Design the end cap for the free end of a robot's arm. It closes the module and also holds down the end of the cover.

Coordinates: x from the arm's centre line, y from the base's end into the module, z from the back of the base.

- The base's end is 124 wide and 47 high, with one M3 thread at x = −58, z = 14.5. A slot 5 wide runs along each of its sides at z = 24.
- The cover's top is at z = 64. It has 4.5 holes at x = ±21.5, y = 8, over M4 threads in a block 2 mm below.
- A plate travels over the cover at z = 66. It has a pocket within x = ±33 that is free up to z = 69. In the worst overrun the plate reaches y = 1 and the pocket's closed end y = 18.

Expect knocks but no working load. Indoors, 10 to 40 °C; 500 a year.

The cap has to grip over the cover while a plate passes 2 mm above it, so its holding tab must fit the plate's pocket.

The tab is 54 mm wide, 3 mm thick and reaches to y = 16, 2 mm short of the pocket's end. Its M4 button heads sink onto seats 1.5 mm thick and end at z = 67.7, which leaves 1.3 mm. These two screws also clamp the cover to the block. One M3 screw, sunk in the front, holds a corner near the back.

It is moulded in ABS. The mould parts at the base's end, and a slide that pulls along z forms the tab and its holes.

The front is crowned by 4 mm and has three grooves. Its wall is 3 mm thick, the sides 2.5 mm, with 1 degree of draft. The rim is notched at both sides, where the base's slots end.

CAD program (CadQuery, mm):

```python
"""Y cap."""

import math
import cadquery as cq

SIDES = (-1, 1)
CLEAR = {3: 3.4, 4: 4.5, 5: 5.5, 6: 6.6}  # ISO 273, medium
COUNTERBORE = {3: 6, 4: 7.5, 5: 9.5, 6: 10.5}


def row(first, pitch, count):
    return [first + pitch * k for k in range(count)]


def pairs(points):
    """Each point and its image across x = 0."""
    return [(side * p[0], *p[1:]) for p in points for side in SIDES]


def both(half):
    """A whole outline from its right half. A corner is (x, y) or (x, y, radius)."""
    return [*half, *[(-p[0], *p[1:]) for p in reversed(half)]]


TAIL_T = 16
COVER_SCREWS = pairs([(21.5, TAIL_T / 2)])
Y_TOP = 64

CAP_WALL, CAP_DRAFT, CAP_FILLET = 2.5, 1, 0.6
Y_SLOT = 24
Y_CAP_SCREW = (-58, 14.5)
Y_CAP_ROOM = both([(56, 17.5), (56, 29.5), (61, 29.5), (61, 50, 2), (52.7, 59.2, 1), (34, Y_TOP - CAP_WALL)])[:-1]


class Y_CAP:
    rim = both([
        (63.5, 0, 5), (63.5, Y_SLOT - 4), (58.5, Y_SLOT - 4), (58.5, Y_SLOT + 3), (63.5, Y_SLOT + 3), (63.5, 51, 4), (54, 61.5, 2), (34, Y_TOP)])
    room = [(61, 2.5, 2.5), (61, 17.5), *Y_CAP_ROOM, (-56, 20), (-52.5, 17), (-52.5, 9, 5), (-61, 9), (-61, 2.5, 2.5)]
    depth, crown, half = 10.5, 4, 63.5
    ribs, rib_w, rib_depth = row(27.5, 9, 3), 4.5, 1.2
    tab = [(-27, -4, 1), (27, -4, 1), (27, 16, 4), (-27, 16, 4)]
    tab_t, tab_draft, head, seat = 3, 0.6, 8.6, 1.5


def corners(points):
    """Each corner of an outline as one point, or as the start, middle and end of its rounding."""
    for before, point, after in zip([points[-1], *points], points, [*points[1:], points[0]]):
        at, radius = cq.Vector(*point[:2]), point[2] if len(point) > 2 else 0
        if not radius:
            yield [at]
            continue
        come, go = ((cq.Vector(*p[:2]) - at).normalized() for p in (before, after))
        half = math.acos(come.dot(go)) / 2
        back = radius / math.tan(half)
        yield [at + come * back, at + (come + go).normalized() * (radius / math.sin(half) - radius), at + go * back]


def outline(plane, points):
    """Draws a closed outline on a workplane."""
    bends = list(corners(points))
    start = bends[-1][-1]
    shape = plane.moveTo(start.x, start.y)
    for bend in bends:
        shape = shape.lineTo(bend[0].x, bend[0].y)
        if len(bend) == 3:
            shape = shape.threePointArc(bend[1], bend[2])
    return shape.close()


def prism(points, depth, taper):
    """Extrudes a section from y = 0 to the front, with sharp corners all along its draft."""
    base = outline(cq.Workplane("XY"), points).val()
    inset = depth * math.tan(math.radians(taper))
    end = base.offset2D(-inset, "intersection")[0].translate(cq.Vector(0, 0, depth))
    return cq.Workplane(obj=cq.Solid.makeLoft([base, end])).rotate((0, 0, 0), (1, 0, 0), 90)


def crown_radius(cap):
    return (cap.half**2 + cap.crown**2) / (2 * cap.crown)


def crown(cap, inset=0):
    """The cylinder that crowns the face of a cap across its module."""
    return (
        cq.Workplane("XY", origin=(0, crown_radius(cap) - cap.depth, -10))
        .circle(crown_radius(cap) - inset)
        .extrude(120)
    )


def grooves(cap):
    """The grooves between a cap's ribs, which follow its crown."""
    face, floor = crown_radius(cap) + 0.1, crown_radius(cap) - cap.rib_depth
    section = cq.Workplane("XZ", origin=(0, crown_radius(cap) - cap.depth, 0))
    for z in cap.ribs:
        section = section.polyline(
            [(face, z - cap.rib_w / 2), (floor, z - 0.6), (floor, z + 0.6), (face, z + cap.rib_w / 2)]
        ).close()
    return section.revolve(360, (0, 0, 0), (0, 1, 0))


def overhang(height, draft):
    """What lies behind a cap, under a face that reaches over its module; with that face's draft."""
    reach = 40
    return (
        cq.Workplane("YZ")
        .polyline([(0, -reach), (reach, -reach), (reach, height + reach * math.tan(math.radians(draft))), (0, height)])
        .close()
        .extrude(Y_CAP.half + reach, both=True)
    )


def y_cap_room():
    return (
        prism(Y_CAP.room, Y_CAP.depth, CAP_DRAFT)
        .intersect(crown(Y_CAP, CAP_WALL + 0.5))
        .faces("<Y")
        .edges()
        .fillet(CAP_FILLET)
    )


# the tab over the cover
tab = outline(cq.Workplane("XY", origin=(0, 0, Y_TOP - 1)), Y_CAP.tab).extrude(Y_CAP.tab_t + 1, taper=CAP_DRAFT)

cap = (
    prism(Y_CAP.rim, Y_CAP.depth + 1, CAP_DRAFT)
    .intersect(crown(Y_CAP))
    .cut(grooves(Y_CAP))
    .union(tab)
    .cut(overhang(Y_TOP, Y_CAP.tab_draft))
    .cut(y_cap_room())
)
cap = (
    cap.copyWorkplane(cq.Workplane("XY", origin=(0, 0, Y_TOP + Y_CAP.tab_t)))
    .pushPoints(COVER_SCREWS)
    .cboreHole(CLEAR[4], Y_CAP.head, Y_CAP.tab_t - Y_CAP.seat)
)
cap = (
    cap.copyWorkplane(cq.Workplane("XZ", origin=(0, -Y_CAP.depth, 0)))
    .pushPoints([Y_CAP_SCREW])
    .cboreHole(CLEAR[3], COUNTERBORE[3], Y_CAP.depth - CAP_WALL)
)

result = cap
```
